Students refill a stack of rubber rings from above. Between fillings, a lid keeps dirt and stray parts out.

- The store is an upright tube, 25 mm inside and 35.1 mm outside, with 0.3 mm chamfers at its rim.
- With a normal filling, the top ring lies 32.5 mm below the rim. The lid must not press on it.
- The rings are 24 mm across, 24.5 mm at the most, and the tube's foot is open to the air.
- The lid comes off with one hand and no tool, and a knock against the tube shouldn't shake it off.
- The rings sink by their own weight, so the lid must not seal the tube airtight.
- One lid is needed.

A loose plug does all of this without a thread or a catch. The spigot is 24.7 mm across, so 0.3 mm of play lets it lift straight out. It reaches 10 mm down, deep enough to stay in after a knock and still 22.5 mm above the rings. A 1 mm chamfer at its end finds the bore.

The rim is 36 mm across and 7 mm thick. It rests on the tube's end and stands just proud of the wall, so fingers can grip its edge. It all but closes the gap round the spigot, but the tube's foot is open, and air follows the sinking stack from below, past the rings: even the largest has 0.5 mm of play in the bore. A button 10.5 mm across and 2 mm high sits on top. The edges that a hand meets are chamfered by 0.5 mm.

I turn it from blue acetal bar: spigot and rim first, then held by the spigot for the top.

The part in build123d (millimetres):

```python
"""Cap."""

from build123d import *

LEAD_IN = 1
EDGE = 0.5
CAP_D, CAP_T, BUTTON_D, BUTTON_H = 36, 7, 10.5, 2
SPIGOT_D, SPIGOT_L = 24.7, 10
LOW = (Align.CENTER, Align.CENTER, Align.MIN)
HIGH = (Align.CENTER, Align.CENTER, Align.MAX)

with BuildPart() as cap:
    Cylinder(CAP_D / 2, CAP_T, align=LOW)
    Cylinder(BUTTON_D / 2, CAP_T + BUTTON_H, align=LOW)
    Cylinder(SPIGOT_D / 2, SPIGOT_L, align=HIGH)
    rims = cap.edges().filter_by(GeomType.CIRCLE)
    chamfer([*rims.group_by(SortBy.RADIUS)[-1], rims.sort_by(Axis.Z)[-1]], EDGE)
    chamfer(cap.edges().filter_by(GeomType.CIRCLE).sort_by(Axis.Z)[0], LEAD_IN)

result = cap.part
```
